This is the backbone of an engraving mill's vertical axis. Heights are from the cross-feed screw. Behind it is the carriage, 60 mm wide and 66 mm high, centred on the datum, with M4 threads on a 20 × 40 mm pattern. In front are two linear rails, 9 mm wide and 100 mm long, at ±20 mm, centred 10 mm below the datum, with M3 screws at their middles and 40 mm either side. A motor plate closes the top at 49 mm up and a lip the bottom at 60 mm down, each held by two M4 screws at ±13 mm; carriage, motor plate and lip must all sit square. The slide needs a lower stop whose centre is 42.5 mm down. The motor can lift its plate with 175 N, about 20 mm ahead of the rails' feet, and the cutter pushes with 30 N, 113 mm down. Expect chips, and 600 pieces a year.

Three neighbours must sit square, and screws in clearance holes won't do that. So the rear face has a groove 66.1 mm high and 1 mm deep that fits over the carriage, and both ends run on 1 mm to enter grooves in the motor plate and the lip. That makes the plate 111 mm tall.

It is 10 mm 6061, milled and anodised. The thickness is needed at the ends, where M4 threads 13 mm deep run down the middle with 3 mm of metal on each side. The motor's 175 N acts about 30 mm from the rear edge, on which the motor plate prises, and the screws are 5 mm from it: 175 × 30.5 / 5 / 2 = 530 N each, or 61 MPa in an M4.

The carriage's four M4 heads are sunk 4.5 mm between the rails, so the slide passes over them. The rails' M3 holes are tapped right through, and so is one M4 hole for the stop screw.

The model, in FreeCAD:

```python
"""Z back plate. Carries the Z rails on its front face; the origin is level with the X screw."""

import FreeCAD as App
import Part
from FreeCAD import Vector

CLEAR = {3: 3.4, 4: 4.5, 5: 5.5}
COUNTERBORE = {3: 6, 4: 8, 5: 10.5}
PITCH = {3: 0.5, 4: 0.7, 5: 0.8}
CAP_HEAD = {3: (5.5, 3, 2.5), 4: (7, 4, 3)}  # ISO 4762: across, high, key
SEAT_DEPTH = {3: 4, 4: 4.5, 5: 3}  # counterbores
PLATE = 10
EDGE = 0.4  # chamfer round each face
RAIL_PITCH = 20
SHORT_RAIL = 100
RAIL_SPAN = 40
BEAM_Z = 168
CARRIAGE_H = 66
REBATE, REBATE_PLAY = 1, 0.1  # grooves that square the Z back plate to its neighbours
Z_W = 60
Z_BOTTOM, Z_TOP = 108, 217  # between the lip and the top plate
Z_BACK_BOLTS = (20, 40)
Z_END_SCREW_X = 13
Z_END_THREAD = 13
Z_TRAVEL = 45
SLIDE_Z = 182.5
SLIDE_H = 30
RING_HIGH = SLIDE_Z + SLIDE_H / 2
Z_UP = Z_TOP - CAP_HEAD[3][1] - RING_HIGH - PLATE
Z_STOP_Z = SLIDE_Z - SLIDE_H / 2 + Z_UP - Z_TRAVEL - CAP_HEAD[4][0] / 2
SIDES = (-1, 1)


def row(count, pitch):
    return [(k - (count - 1) / 2) * pitch for k in range(count)]


def grid(wide, high):
    return [(i * wide / 2, j * high / 2) for i in SIDES for j in SIDES]


SHORT_HOLES = row(5, RAIL_PITCH)
Z_RAIL_Z = Z_BOTTOM + SHORT_RAIL / 2
Z_RAIL_HOLES = [(s * RAIL_SPAN / 2, Z_RAIL_Z - BEAM_Z + z) for s in SIDES for z in SHORT_HOLES[::2]]
Z_BACK_ENDS = (Z_BOTTOM - REBATE - BEAM_Z, Z_TOP + REBATE - BEAM_Z)


def plate(wide, ends, thickness=PLATE):
    """A plate from z = 0 up, chamfered round both faces."""
    box = Part.makeBox(wide, ends[1] - ends[0], thickness, Vector(-wide / 2, ends[0], 0))
    edges = [e for e in box.Edges if abs(e.CenterOfMass.z - thickness / 2) > thickness / 4]
    return box.makeChamfer(EDGE, edges)


def sunk_hole(size, origin, depth=PLATE):
    """The room of a counterbored screw hole, from the origin down."""
    down = Vector(0, 0, -1)
    hole = Part.makeCylinder(CLEAR[size] / 2, depth, origin, down)
    seat = Part.makeCylinder(COUNTERBORE[size] / 2, SEAT_DEPTH[size], origin, down)
    return hole.fuse(seat)


def tap_drill_depth(size, thread):
    return thread + 3 * PITCH[size]


def tapped_hole(size, thread, origin, inward):
    """The room of a blind tapped hole and of its drill, from the origin inward."""
    core = (size - PITCH[size]) / 2
    tapped = Part.makeCylinder(size / 2, thread, origin, inward)
    drilled = Part.makeCylinder(core, tap_drill_depth(size, thread), origin, inward)
    return tapped.fuse(drilled)


back = plate(Z_W, Z_BACK_ENDS)
groove = CARRIAGE_H + REBATE_PLAY
back = back.cut(Part.makeBox(Z_W, groove, REBATE, Vector(-Z_W / 2, -groove / 2, 0)))  # for the carriage

holes = [sunk_hole(4, Vector(x, y, PLATE)) for x, y in grid(*Z_BACK_BOLTS)]
holes += [Part.makeCylinder(3 / 2, PLATE + 2, Vector(x, y, -1)) for x, y in Z_RAIL_HOLES]
holes.append(Part.makeCylinder(4 / 2, PLATE + 2, Vector(0, Z_STOP_Z - BEAM_Z, -1)))  # for the slide's lower stop
for x in (-Z_END_SCREW_X, Z_END_SCREW_X):
    for s, y in zip(SIDES, Z_BACK_ENDS):
        holes.append(tapped_hole(4, Z_END_THREAD, Vector(x, y, PLATE / 2), Vector(0, -s, 0)))

result = back.cut(holes).removeSplitter()
Part.show(result)
```
